Behind the seat, the right side of an aircraft's body is open round the root of its rear arm. Close it with one dark panel; 20 a year.

Datum: x right from the centre plane, y forward, z up from the ground, in mm. The panel seats on the inner face of the side shell, an upright plane through (339, −570) and (290, −930) in x and y. Seat it along the shell's top edge near z = 870 and its bottom near z = 400. Between them the shell has no post at the front: there the side window's pane ends at y = −575.5, flush with the panel, which must stop about 2 mm behind it. An M5 screw passes through at y = −687, z = 387, and needs a 7.5 mm hole for scatter. At the rear the panel runs in toward the tail, as far as (186, −982, 788), (82, −1044, 706) and (74, −1038, 604). The tail's edge lies 14 mm aft of these points, and doesn't hold the panel.

The arm's fork leaves the frame at (285, −730, 726), pointing 30° aft of straight right. It is 132 wide and 92 high, and must not touch the panel. Loads are rotor wash and hands.

The panel has to run from a flat seat toward a tail far inboard of it, so it is a faceted dish and not a sheet. I form it from polycarbonate, which takes knocks from hands and comes in a smoked tint. At this number one raised forming tool, which fills the dish from its outer side, is enough, and a router trims the edge.

A C-shaped flange runs along the top, front and bottom. It stays a true plane, so that its top and bottom can be bonded to the shell, and has the 7.5 mm screw hole at its foot. Its front has no shell to be bonded to, and stays free beside the side window's pane. From it the dish sinks to an upright crease at x = 232, y = −800, about 76 mm inboard of the seat, and then runs aft toward the tail and ends free, short of it.

The wall is 2.5 mm. Creases between facets are rounded, so that the hot sheet isn't drawn thin over sharp edges.

The opening for the arm starts 72 mm ahead of its axis, where the fork takes 66 mm. It reaches from z = 672 to 784; the fork's root lies between 680 and 772. Its lower part runs further aft than the rest.

CAD program (build123d, mm):

```python
"""Right quarter pane, lying as on its tool. The origin is the brief's (285, -730, 0); x runs aft and 30 degrees inboard, square to the arm,
y runs up, and z runs inboard along the arm's line."""

import functools
import math
from collections import namedtuple
from build123d import *

Z = Vector(0, 0, 1)
FLIP = Rot(180, 0, 0)
PANEL_HOLE = 7.5  # for the screws of the plastic panels, with room for the welded frame's scatter and for expansion
BEAM_Y = 730
BEAM_HALF = 285
ARM_SWEEP = 30
WALL = 2.5
TRIM, TRIM_R = 5, 9  # a formed piece is trimmed this far inside its tool's edge, with round corners
LAND = [(-930, 290), (-570, 339), (672, 290), (930, 196)]  # y, x at the corners of the rear, main and front land
KEEL_SCREW = (-687, 387)
QUARTER_FLANGE = [(-572, 898), (-924, 877), (-924, 846), (-640, 846), (-640, 426), (-880, 426), (-880, 388), (-572, 368)]
QUARTER_DISH = [(186, -982, 788), (82, -1044, 706), (74, -1038, 604), (232, -800, 590), (232, -800, 700)]
QUARTER_SLOT = [(-72, 672), (236, 672), (236, 714), (150, 714), (150, 784), (-72, 784)]  # aft of the arm's axis, z


def sin(degrees):
    return math.sin(math.radians(degrees))


def cos(degrees):
    return math.cos(math.radians(degrees))


def tan(degrees):
    return math.tan(math.radians(degrees))


def facing(point, way):
    """A place at the point whose z points that way."""
    return Plane(point, z_dir=way).location


def outline(points, radius=0):
    """A polygon, with round corners if a radius is given."""
    points = [Vector(p[0], p[1]) for p in points]
    if sum(a.cross(b).Z for a, b in zip(points, points[1:] + points[:1])) < 0:
        points.reverse()
    corners = []
    for before, corner, after in zip(points[-1:] + points, points, points[1:] + points[:1]):
        back, on = (before - corner).normalized(), (after - corner).normalized()
        half = back.get_angle(on) / 2
        corners.append((corner + back * (radius / tan(half)), corner + (back + on).normalized() * (radius / sin(half) - radius),
            corner + on * (radius / tan(half))) if radius and half < 89.5 else (corner,))
    with BuildSketch(mode=Mode.PRIVATE) as shape:
        with BuildLine():
            for corner, following in zip(corners, corners[1:] + corners[:1]):
                if len(corner) == 3:
                    ThreePointArc(*corner)
                Line(corner[-1], following[0])
        make_face()
    return shape.sketch


def inset(points, by):
    """The polygon whose sides lie that far inside these."""
    points = [Vector(p[0], p[1]) for p in points]
    corners = list(zip([points[-1], *points], points, [*points[1:], points[0]]))
    turn = math.copysign(1, sum(b.cross(c).Z for _, b, c in corners))
    normals = [(b, Z.cross(b - a).normalized(), Z.cross(c - b).normalized()) for a, b, c in corners]
    return [tuple(b + (m + n) * (turn * by / (1 + m.dot(n))))[:2] for b, m, n in normals]


def prism(sketch, low, high):
    with BuildPart(mode=Mode.PRIVATE) as piece:
        with BuildSketch(Plane.XY.offset(low)):
            add(sketch)
        extrude(amount=high - low)
    return piece.part


def drilled(places, diameter, depth):
    """Holes of this depth, each running down its place's z."""
    return [place * Solid.make_cylinder(diameter / 2, depth, Plane.XY.offset(-depth)) for place in places]


Skin = namedtuple("Skin", "plane facets flats wall blend trim floor holes")


def normal_of(corners, out):
    points = [Vector(p) for p in corners]
    normal = sum((a.cross(b) for a, b in zip(points, points[1:] + points[:1])), Vector()).normalized()
    return normal * math.copysign(1, normal.dot(out))


def patch(points):
    """A plane facet, or a gently twisted one between four corners."""
    normal = normal_of(points, Vector(1, 2, 3))
    if all(abs((p - points[0]).dot(normal)) < 1e-6 for p in points):
        return Face(Wire.make_polygon([p - normal * (p - points[0]).dot(normal) for p in points]))
    return Face.make_surface_from_curves(Edge.make_line(points[0], points[1]), Edge.make_line(points[3], points[2]))


def seen(plane, points):
    return [tuple(plane.to_local_coords(Vector(p))) for p in points]


def softened(skin, lift=0):
    """The tool's face, or the face that lies this far above it: facets that stand back from their creases, a round blend along each crease,
    and a cap where creases meet. Gives the faces, and each curve of the open edge as its control points, with the corners that these belong to."""
    facets = [tuple(seen(skin.plane, facet)) for facet in (*skin.facets, *skin.flats)]
    facets = [facet if sum(Vector(a).cross(Vector(b)).Z for a, b in zip(facet, (*facet[1:], facet[0]))) > 0 else facet[::-1] for facet in facets]
    turns = [(facet, a, v, b) for facet in facets for a, v, b in zip((facet[-1], *facet), facet, (*facet[1:], facet[0]))]
    left = {(v, b): normal_of(facet, Z) for facet, _, v, b in turns}
    back = {(v, b): min(skin.blend, max(1.5, skin.blend * normal.get_angle(left[b, v]) / 60)) if (b, v) in left else 0 for (v, b), normal in left.items()}
    leaving, before = {}, {}
    for facet, a, v, b in turns:
        normal = normal_of((a, v, b), left[v, b]) if len(facet) == 4 else left[v, b]
        on, behind = (Vector(b) - Vector(v)).normalized(), (Vector(a) - Vector(v)).normalized()
        step = (on * back[a, v] + behind * back[v,
            b]) / on.cross(behind).dot(normal) if on.dot(behind) > -0.85 else normal.cross(on - behind).normalized() * max(back[a, v], back[v, b])
        leaving[v, b], before[v, b] = (Vector(v) + step + normal * lift, normal), a
    arriving = {(before[v, b], v): corner for (v, b), corner in leaving.items()}

    def arch(first, second, control):
        return [first[0], control + ((first[1] + second[1]).normalized() * 2 - (first[1] + second[1]) / 2) * lift, second[0]]

    faces, arches, rim = [patch([leaving[side][0] for side in zip(facet, (*facet[1:], facet[0]))]) for facet in facets], {}, []
    for v in dict.fromkeys(v for v, _ in left):
        fan = [next((b for a, b in left if a == v and (b, v) not in left), None) or next(b for a, b in left if a == v)]
        while (v, before[v, fan[-1]]) in left and before[v, fan[-1]] != fan[0]:
            fan.append(before[v, fan[-1]])
        corners, free = [leaving[v, b] for b in fan], (fan[0], v) not in left
        for k, b in list(enumerate(fan))[free:]:
            way = (Vector(b) - Vector(v)).normalized()
            reach = 0 if free and len(fan) == 2 else max(0.5, sum((p - n * lift - Vector(v)).dot(way) for p, n in (corners[k - 1], corners[k])) / 2)
            arches[v, b] = arch(corners[k - 1], corners[k], Vector(v) + way * reach)
        ring = [arch(corners[-1], corners[0], Vector(v))] * free + [arches[v, b] for b in fan[free:]]
        if free:
            rim += [[(leaving[v, fan[0]][0], v), (arriving[v, fan[0]][0], fan[0])]] + [[(p, v) for p in ring[0]]] * (len(fan) > 1)
        if len(fan) > 2:
            total = sum((p + c * 2 for p, c, _ in ring), Vector()) / len(fan)
            flat_total = sum((n + (m + n).normalized() * 4 - m - n for (_, m), (_, n) in zip(corners[-1:] + corners, corners)), Vector()) / len(fan)
            tip = Vector(v) + (sum((n for _, n in corners), Vector()).normalized() * 4 - flat_total) * lift
            inner = [(one[2] + one[1] + other[1] + tip) / 4 for one, other in zip(ring, ring[1:] + ring[:1])]
            for k, ((a, c, p), (_, d, b)) in enumerate(zip(ring, ring[1:] + ring[:1])):
                faces.append(Face.make_bezier_surface([[p, (p + d) / 2, (p + d * 2 + b) / 4],
                    [(p + c) / 2, inner[k], (inner[k] + inner[(k + 1) % len(fan)]) / 2],
                    [(a + c * 2 + p) / 4, (inner[k - 1] + inner[k]) / 2, (total + tip) / 4]]))
    return faces + [Face.make_bezier_surface([curve, arches[b, v][::-1]]) for (v, b), curve in arches.items() if v < b], rim


def formed(skin):
    """A formed and trimmed piece, lying as on its tool."""
    (inner, inner_rim), (outer, outer_rim) = softened(skin), softened(skin, skin.wall)
    edge = [Face.make_bezier_surface([[p for p, _ in curve] for curve in pair]) for pair in zip(inner_rim, outer_rim)]
    wall = Solid(Shell(inner + outer + edge)).fix()
    box = wall.bounding_box()
    with BuildPart(mode=Mode.PRIVATE) as piece:
        add(wall)
        add(prism(skin.trim, box.min.Z - 1 if skin.floor is None else skin.floor, box.max.Z + 1), mode=Mode.INTERSECT)
        for place, diameter in skin.holes:
            add(drilled([skin.plane.location.inverse() * place * Pos(0, 0, skin.wall + 1)], diameter, skin.wall + 2), mode=Mode.SUBTRACT)
    return piece.part


def trimmed(plane, edge, *windows):
    """A trim outline just inside this edge of the tool, less windows that are given in the plane."""
    face = outline(inset(seen(plane, edge), TRIM)).cut(*map(outline, windows)).face() if windows else outline(inset(seen(plane, edge), TRIM)).face()
    with BuildSketch(mode=Mode.PRIVATE) as shape:
        for wire, mode in [(face.outer_wire(), Mode.ADD), *((wire, Mode.SUBTRACT) for wire in face.inner_wires())]:
            add(outline([tuple(side @ 0) for side in wire.order_edges()], TRIM_R), mode=mode)
    return shape.sketch


def on_land(y, z, lift=0):
    (y0, x0), (y1, x1) = next((a, b) for a, b in zip(LAND, LAND[1:]) if y <= b[0])
    return (x0 + (x1 - x0) * (y - y0) / (y1 - y0) + lift, y, z)


def land_plane(k):
    """The inner face of the rear (0), main (1) or front (2) land; its z points out."""
    start, end = Vector(on_land(LAND[k][0], 0)), Vector(on_land(LAND[k + 1][0], 0))
    return Plane(start, x_dir=end - start, z_dir=(end - start).cross(Z))


KEEL_HOLE = facing(on_land(*KEEL_SCREW), land_plane(0).z_dir)
QUARTER = Plane((BEAM_HALF, -BEAM_Y, 0), x_dir=(-sin(ARM_SWEEP), -cos(ARM_SWEEP), 0), z_dir=(-cos(ARM_SWEEP), sin(ARM_SWEEP), 0))


def quarter_skin():
    flange = tuple(on_land(*at) for at in QUARTER_FLANGE)
    top, upper, lower, bottom = flange[2:6]
    slope, tail_top, tail_bottom, waist_bottom, waist_top = QUARTER_DISH
    facets = [(upper, top, waist_top), (top, slope, waist_top), (slope, tail_top, waist_top), (upper, waist_top, waist_bottom, lower),
        (waist_top, tail_top, tail_bottom, waist_bottom), (lower, waist_bottom, bottom), (waist_bottom, tail_bottom, bottom)]
    rim = [*flange[:3], slope, tail_top, tail_bottom, *flange[5:]]
    return Skin(QUARTER, facets, [flange], WALL, 10, trimmed(QUARTER, rim, QUARTER_SLOT), None, [(KEEL_HOLE * FLIP, PANEL_HOLE)])


@functools.cache
def make_right_quarter_pane():
    return formed(quarter_skin())


result = make_right_quarter_pane()
```
